- A push key in the middle of a lit ring on a toy robot's chest. It stops the drives and wakes the robot.
- Heights are from the front face of the circuit board behind it.
- Switch on the board: body 6 × 6, 3.5 high; button 3.5 across, its top at 7.0. It closes after 0.3 mm, needs 2.6 N and must not be pushed beyond 0.5 mm.
- Ring: bore 13.5 starting at height 5.8, with a flat shoulder round it to 15.8 across. A rib 1.6 wide stands below the bore, from 6.9 mm off the axis outward.
- The ring's outer face is about 10 high at the axis and slopes back about 20° with the chest.
- A brush of the hand across the chest should not press it.
- Thumb load: up to 50 N. The robot's frame backs the board behind the key, from 6.5 mm below the key's axis upward.
- 20,000 a year.

A 50 N thumb must not reach a switch that needs 2.6 N. Two feet, 4 × 1.3 mm, stand on either side of the switch and end 0.5 mm above the board. After that stroke the board takes the load, at 50 / 9.4 = about 5 MPa.

The cap is 13 mm across and has about 0.2 mm round it in the bore. A flange 15.6 mm across and 1.2 mm thick stops it from falling out, with 0.3 mm of play to the ring's shoulder.

Because the chest slopes, the face fits only one way up. A 2 mm notch in the flange rides on the ring's rib. The face follows the chest 0.4 mm below the ring, where a passing hand misses it, and its edge is rounded to 0.6 mm.

It is moulded in tinted polycarbonate. It is hollow round a central socket, which seats on the button, so the face is about 1.4 mm thick there; over the button it is 2 to 3 mm. The gate is on the hidden flange.

CAD program (CadQuery, mm):

```python
"""Chest key. z runs forward from the robot's upright axis, with the board's front face at 56.5; y is up."""

import math
import cadquery as cq

DRAFT = 0.6
LEAD_IN = 0.3
BELL = [(73.1, 10), (76.5, 21), (80.2, 40), (81, 59), (78, 83), (70.5, 104), (64, 115), (56, 125), (48, 132.8), (40, 138.5), (31, 143)]  # half width, height
BELL_DEPTH = 0.9  # depth over width
CHEST_Z = 96.5
RING_PROUD = 0.3
KEY_D = 13
KEY_ROUND = 0.6
CHEST = cq.Location(cq.Plane(origin=(0, 0, CHEST_Z), xDir=(1, 0, 0), normal=(0, -1, 0)))
CHEST_SEAT, RING_WALL, KEY_FLANGE = 56.5, 1.5, 62.3  # the board's face, the ring's wall, the key's stop
TACT_BODY, TACT_HIGH, TACT_BUTTON, TACT_TRAVEL = 3.5, 7, 3.5, 0.5  # tactile switch 6 x 6 x 7; it closes at 0.3, and its soft button gives the rest
KEY_PLAY, KEY_SUNK = 0.3, 0.4  # ahead of the key's flange and behind its full stroke; below the ring's face, where a brush misses it
KEY_BACK, KEY_FEET = CHEST_SEAT + TACT_BODY + TACT_TRAVEL + KEY_PLAY, [(0, -5.8), (0, 5.8)]  # the feet land on the board beside the switch
SLOPE = math.tan(math.radians(DRAFT))


def turned(profile):
    """Revolves a profile of (radius, z)."""
    return cq.Workplane("XZ").polyline(profile).close().revolve(360, (0, 0, 0), (0, 1, 0))


def bosses(d, tip, root):
    """Round bosses, d across at the tip, that widen toward the root."""
    return turned([(0, tip), (d / 2, tip), (d / 2 + abs(root - tip) * SLOPE, root), (0, root)])


def holes(d, mouth, floor, lead_in=LEAD_IN):
    """Cored holes, chamfered at the mouth and drafted; without a lead-in, plain clearance holes."""
    if lead_in:
        wall = [(d / 2 + lead_in, mouth), (d / 2, mouth + lead_in), (d / 2 - (floor - mouth) * SLOPE, floor)]
    else:
        wall = [(d / 2, mouth), (d / 2, floor)]
    return turned([(0, mouth), *wall, (0, floor)])


def bell(inset):
    """The body, so far under its skin, with its front lifted by the draft of the floor."""
    skin = cq.Edge.makeSpline([cq.Vector(x, y, 0) for x, y in BELL])
    points = []
    for k in range(15):
        p, t = skin.positionAt(k / 14), skin.tangentAt(k / 14)
        points.append((p.x - t.y * inset, p.y + t.x * inset))
    body = (
        cq.Workplane("YZ")
        .moveTo(*points[0])
        .spline(points[1:], includeCurrent=True)
        .lineTo(0, points[-1][1])
        .lineTo(0, points[0][1])
        .close()
        .revolve(360, (0, 0, 0), (0, 1, 0))
    )
    return body.val().transformGeometry(
        cq.Matrix([[1, 0, 0, 0], [0, BELL_DEPTH, 0, 0], [0, -BELL_DEPTH * SLOPE, 1, 0], [0, 0, 0, 1]])
    )


def bell_from(frame, inset):
    return cq.Workplane(obj=bell(inset).moved(frame.inverse))


hollow = (
    bosses(KEY_D - 2.9, 75, KEY_BACK - 1)
    .intersect(bell_from(CHEST, RING_WALL))
    .cut(bosses(TACT_BUTTON + 2.9, KEY_BACK - 1, 75))
)

key = (
    bosses(KEY_D - 0.2, 75, KEY_BACK)
    .intersect(bell_from(CHEST, KEY_SUNK - RING_PROUD))
    .faces(">Z")
    .edges()
    .fillet(KEY_ROUND)
)

flange_t = KEY_FLANGE - KEY_PLAY - KEY_BACK
notch = (
    cq.Workplane("XY", origin=(0, 0, KEY_BACK))
    .center(0, -KEY_D / 2 - 1.15)
    .rect(2, 2)
    .extrude(flange_t)
)
flange = (
    cq.Workplane("XY", origin=(0, 0, KEY_BACK))
    .circle(KEY_D / 2 + 1.3)
    .extrude(flange_t)
    .cut(notch)
)

key = (
    key.union(flange)
    .cut(hollow)
    .cut(holes(TACT_BUTTON + 0.6, KEY_BACK, CHEST_SEAT + TACT_HIGH))  # bears on the switch's button
    .cut(holes(2.4, KEY_BACK, CHEST_SEAT + TACT_HIGH + 1, 0))
)

foot = (
    cq.Workplane(cq.Plane(origin=(0, 0, KEY_BACK), xDir=(1, 0, 0), normal=(0, 0, -1)))
    .placeSketch(cq.Sketch().rect(4, 1.3).vertices().fillet(0.3))
    .extrude(KEY_BACK - CHEST_SEAT - TACT_TRAVEL, taper=DRAFT)
)
for x, y in KEY_FEET:
    key = key.union(foot.translate((x, y, 0)))

result = key
```
